Operators open our robot's wire feeder daily to thread wire. Design its door, which closes one side and part of the top. Need: 300 a year.

Datum: the case's floor, its middle plane and its mid-length.

- The end walls are 294 apart outside and 189.5 high. Their upper corner is cut at 45° by 25.5.
- Along the side, a lip stands 77.5 out and 20 high.
- The fixed cover's top edge ends 12 out.
- Two hinges sit on top at ±76 along, pins 13 out and 198 high. Each is fixed to the door by two M3 screws, 26 out and 8 to each side of the hinge's middle.
- A quarter-turn latch with an M12 body sits 60 toward the rear and 36 high; its tongue catches behind the lip.
- On the front wall a torch socket's flange reaches 93 high.

The door swings 180°. Spatter and dust must not fall in. It rides on a moving arm, so keep it light.

A light cover with a few bends is sheet-metal work at this volume: laser-cut, folded and powder-coated. I use 1.5 mm DC01, which folds well at an inner radius of 1.5 mm. The door weighs about 1 kg.

One sheet forms side, 45° corner and top, following the end walls. The side rests on the lip, 77.5 mm out, so the latch pulls it against something firm. On top it ends 14 mm out, 2 mm from the fixed cover. Dust and spatter would fall through that slot, so a self-adhesive EPDM strip closes it from below, 11 mm wide, 2 mm thick and 290 mm long to fit between the end walls. After coating, 8 mm of its width is stuck under the door's top edge, and the rest reaches 1 mm under the fixed cover. The hinge pins lie above the slot, so the strip swings clear of the cover as the door opens.

Flaps folded from the side overlap both end walls with 1.5 mm of gap and keep spatter that flies at the ends out of the joint. They start 100 mm up, which clears the torch socket's flange by 7 mm. Below that height the side is shorter and has no flap.

From above, the flaps alone don't close the joint. If the top and the 45° corner ended 145.5 mm from mid-length, they would leave a 3 mm slot in front of each flap and cover only 0.5 mm of the end wall's 2 mm edge, so spatter and dust could get in. Both therefore reach 147.5 mm at each end; they cover the whole edge and stay 1 mm clear of the flaps. The side below the flaps has no flap in front of it, so it reaches 147.5 mm too, but only up to 98 mm high. That leaves a 2 mm notch under each flap, and there is another above its bend, so that the bend doesn't tear. At the notches the side still covers 0.5 mm of the edge.

An M3 thread would get only three turns in this sheet, so the four hinge screws go into self-clinching nuts in Ø4.2 holes. The latch needs one Ø12.5 hole. Edges are brushed before coating, because hands touch them daily.

The model, in CadQuery:

```python
"""Feeder door."""

import math
import cadquery as cq

CLINCH = {3: (4.2, 6.3, 1.5), 4: (5.4, 7.9, 2)}  # self-clinching nuts: shank, body, height

CASE_HALF, CASE_LONG, CASE_HIGH, CASE_BEVEL, DOOR_SPLIT = 79, 147, 191, 26, 13
SKIN = 1.5
FLAP_LOW = 100
END_LAP, NOTCH = 0.5, 2  # how far the sheet reaches past the end walls, and the height of the notches at both ends of a flap's bend
HINGE_Y = (-76, 76)
DOOR_TAPS = [(DOOR_SPLIT + 13, y + dy) for y in HINGE_Y for dy in (-8, 8)]
LATCH_HOLE = (60, 36)


def hood(top_end):
    """The door's sheet: side, bevel and top."""
    t, mitre = SKIN, SKIN * math.tan(math.radians(22.5))
    wide, high, bevel = CASE_HALF, CASE_HIGH, CASE_BEVEL
    points = [(wide, 0, 0), (wide, high - bevel, 2 * t), (wide - bevel, high, 2 * t), (top_end, high, 0), (top_end, high - t, 0),
              (wide - bevel - mitre, high - t, t), (wide - t, high - bevel - mitre, t), (wide - t, 0, 0)]
    sheet = cq.Workplane("XZ").polyline([(x, z) for x, z, r in points]).close().extrude(CASE_LONG + END_LAP, both=True)
    for x, z, r in points:
        if r:
            sheet = sheet.edges("|Y").edges(cq.selectors.NearestToPointSelector((x, 0, z))).fillet(r)
    return sheet


t, long, knee = SKIN, CASE_LONG + 2 * SKIN, CASE_HIGH - CASE_BEVEL
door = hood(DOOR_SPLIT + 1)

# Room for the flaps' bends and their notches
room = (
    cq.Workplane("XY", origin=(CASE_HALF - 2 * t, long - 3 * t, FLAP_LOW - NOTCH))
    .box(3 * t, 3 * t, knee - 4 + 2 * NOTCH - FLAP_LOW, centered=False)
)
door = door.cut(room).cut(room.mirror("XZ"))
side_wall = (
    cq.Workplane("XY", origin=(CASE_HALF - t, 0, FLAP_LOW))
    .box(t, 2 * (long - 2 * t), knee - 4 - FLAP_LOW, centered=(False, True, False))
)
door = door.union(side_wall)

# A right-angle bend at the side, and the flap that it carries
x, y, diagonal = CASE_HALF - 2 * t, long - 2 * t, math.sqrt(0.5)
bend = (
    cq.Workplane("XY", origin=(0, 0, FLAP_LOW))
    .moveTo(x + t, y)
    .lineTo(x + 2 * t, y)
    .threePointArc((x + 2 * t * diagonal, y + 2 * t * diagonal), (x, y + 2 * t))
    .lineTo(x, y + t)
    .threePointArc((x + t * diagonal, y + t * diagonal), (x + t, y))
    .close()
    .extrude(knee - 4 - FLAP_LOW)
)
flap = (
    cq.Workplane("XZ", origin=(0, long, 0))
    .polyline([
        (CASE_HALF - 2 * t, FLAP_LOW),
        (CASE_HALF - 2 * t, knee - 4),
        (CASE_HALF - 3 * t, knee),
        (CASE_HALF - CASE_BEVEL - t, CASE_HIGH - t),
        (DOOR_SPLIT + 1, CASE_HIGH - t),
        (DOOR_SPLIT + 1, FLAP_LOW),
    ])
    .close()
    .extrude(t)
    .union(bend)
)
door = door.union(flap).union(flap.mirror("XZ"))

door = (
    door.copyWorkplane(cq.Workplane("XY", origin=(0, 0, CASE_HIGH)))
    .pushPoints(DOOR_TAPS)
    .hole(CLINCH[3][0], SKIN)
)
door = (
    door.copyWorkplane(cq.Workplane("YZ", origin=(CASE_HALF, 0, 0)))
    .pushPoints([LATCH_HOLE])
    .hole(12.5, SKIN)
)

result = door
```
